An incubator's outer door is filled with layers of insulation. This one lies directly on the front sheet, where a screen is mounted outside, and helps to keep that sheet cool while the chamber is at 180 °C.

Datum: middle of the door's bottom edge, on the front sheet's inner face. Hinge plates leave 608 of width. The top sheet is 844 up. The lowest 58 is wiring space and stays free.

The screen's lead, about 5 thick, is taped to the sheet. It leaves the wiring space 60 to the right and climbs straight to a grommet on the middle line, 644 up, whose rim is 22 across and 2 high. Four screw heads, 5.5 across and 2.4 high, stand 95 to either side at heights of 539 and 714. The layer must still lie flat on the sheet. It has to be light. 2,000 doors a year.

The layer has to insulate and lie flat over a lead, a grommet and four screw heads. I use a 12 mm ply of melamine foam, which weighs only 9 kg/m³ and bears far more heat than reaches this side.

The outline is 606 × 785: 1 mm clear of the hinge plates on each side, from 58 up to 1 mm under the top sheet.

A steel-rule die cuts right through, so the lead gets a full-depth channel, not a groove. It is 18 mm wide at the bottom and slants with the lead to the middle line, where it is about 28 mm wide and clears the grommet's rim. Four 12 mm holes clear the screw heads. The layers behind cover these openings. One stroke of the die cuts outline, channel and holes together.

The part in FreeCAD (millimetres):

```python
"""Skin foam. The cool ply on the door skin, with a channel for the screen's lead.

The door's bottom edge is at Y = 60, and the face at Z = 12 lies on the front sheet. X points right, seen from outside.
"""

import FreeCAD as App
import Part
from FreeCAD import Vector

HEIGHT = 905
SHEET = 1
PLY = 12
FOAM_HIGH = HEIGHT - SHEET
DOOR_FOAM_W = 606
DOOR_FOAM_LOW = 118
SCREEN_LEAD_X = 60
BEZEL_Z = 704
BEZEL_BOSSES = [(x, y) for x in (-95, 95) for y in (-105, 70)]
BEZEL_SCREWS = [(x, BEZEL_Z + y) for x, y in BEZEL_BOSSES]


def door_ply():
    return Part.makeBox(DOOR_FOAM_W, FOAM_HIGH - 1 - DOOR_FOAM_LOW, PLY, Vector(-DOOR_FOAM_W / 2, DOOR_FOAM_LOW, 0))


foam = door_ply()

corners = [
    Vector(SCREEN_LEAD_X - 9, DOOR_FOAM_LOW, 0),
    Vector(SCREEN_LEAD_X + 9, DOOR_FOAM_LOW, 0),
    Vector(13, BEZEL_Z + 13, 0),
    Vector(-15, BEZEL_Z + 13, 0),
]
channel = Part.Face(Part.makePolygon(corners + corners[:1])).extrude(Vector(0, 0, PLY))
holes = [Part.makeCylinder(12 / 2, PLY, Vector(x, y, 0)) for x, y in BEZEL_SCREWS]
foam = foam.cut([channel] + holes)

result = foam
Part.show(result)
```
